We need the first gear of a toy car's drive, 100,000 a year. It sits on a motor shaft of 3.175 mm, plain and hardened, which ends 21 mm above the motor's face.

It drives an acetal wheel with 44 teeth of module 0.8, 20 degrees, profile shift -0.3. The wheel's axis is 21.6 mm away and its face runs from 12 to 20 mm above the motor's face. The mesh should have 0.14 mm of backlash, half of it from each gear. The ratio is 4.4:1.

Speed is up to 15,000 rpm in both directions. Torque is 0.044 N m in normal running and 0.356 N m for about 3 s when the wheel jams. The case leaves a radius of 6 mm round the shaft. The gear room is greased.

A ratio of 4.4:1 against 44 teeth fixes ten teeth. A plain ten-tooth gear is badly undercut, so I shift the profile by +0.3, which matches the wheel and thickens the roots. The tip circle becomes 10.08 mm, inside the 12 mm available.

The gear is 10 mm long and ends flush with the shaft, so it overlaps the wheel's face by 1 mm at each end. Each of its teeth works 4.4 times as often as the wheel's, and the wall under the roots is only 1.7 mm. Both speak for steel. Free-cutting bar is turned, drilled and reamed, then hobbed.

The bore is 3.15 mm, 0.025 under the shaft. That stretches the hub by 0.8 %, past yield, so the steel's yield sets the grip. The stall torque needs only about 20 MPa of pressure at a friction of 0.12. Chamfers of 0.3 mm lead the shaft in.

The model, in CadQuery:

```python
"""Pinion. Its lower end lies on z = 0, which is 11 mm above the motor's face."""

import math
import cadquery as cq

MODULE, PINION_TEETH, SHIFT, BACKLASH = 0.8, 10, 0.3, 0.14  # this gear and the acetal wheel
PRESSURE_ANGLE = 20


def polar(radius, angle):
    return radius * math.cos(math.radians(angle)), radius * math.sin(math.radians(angle))


ROOT_ROUND = 0.35  # least height of a root's rounding, in modules; here it runs up to the base circle, 0.65
HUB_STEP = 0.05
PINION_D = MODULE * (PINION_TEETH + 2 + 2 * SHIFT)  # the full tip circle of the shifted teeth
PINION_L, PINION_BORE, PINION_CHAMFER = 10, 3.15, 0.3


def tooth_outline(module, count, shift, backlash, top):
    """Involute teeth with round roots, the first on +x."""
    pressure = math.radians(PRESSURE_ANGLE)
    pitch_r = module * count / 2
    base_r = pitch_r * math.cos(pressure)
    thickness = module * (math.pi / 2 + 2 * shift * math.tan(pressure)) - backlash
    half_at_base = thickness / 2 / pitch_r + math.tan(pressure) - pressure
    root = module * (count / 2 - 1.25 + shift)
    foot = max(base_r, root + ROOT_ROUND * module)
    first, last = (math.sqrt((r / base_r) ** 2 - 1) for r in (foot, top))
    rolls = [math.sqrt(first**2 + (last**2 - first**2) * k / 5) for k in range(6)]
    flank = [(base_r * math.hypot(1, roll), math.degrees(half_at_base - roll + math.atan(roll))) for roll in rolls]
    step = 360 / count
    outline = cq.Workplane("XY").moveTo(*polar(foot, -flank[0][1]))
    for k in range(count):
        middle = k * step
        rise = [polar(r, middle - angle) for r, angle in flank]
        fall = [polar(r, middle + angle) for r, angle in reversed(flank)]
        outline = (
            outline.spline(rise[1:], includeCurrent=True)
            .threePointArc(polar(top, middle), fall[0])
            .spline(fall[1:], includeCurrent=True)
            .threePointArc(polar(root, middle + step / 2), polar(foot, middle + step - flank[0][1]))
        )
    return outline.close()


teeth = tooth_outline(MODULE, PINION_TEETH, SHIFT, BACKLASH / 2, PINION_D / 2 + HUB_STEP).extrude(PINION_L)

pinion = (
    cq.Workplane("XY")
    .circle(PINION_D / 2)
    .circle(PINION_BORE / 2)
    .extrude(PINION_L)
    .edges("%CIRCLE")
    .chamfer(PINION_CHAMFER)
    .intersect(teeth)
)

result = pinion
```
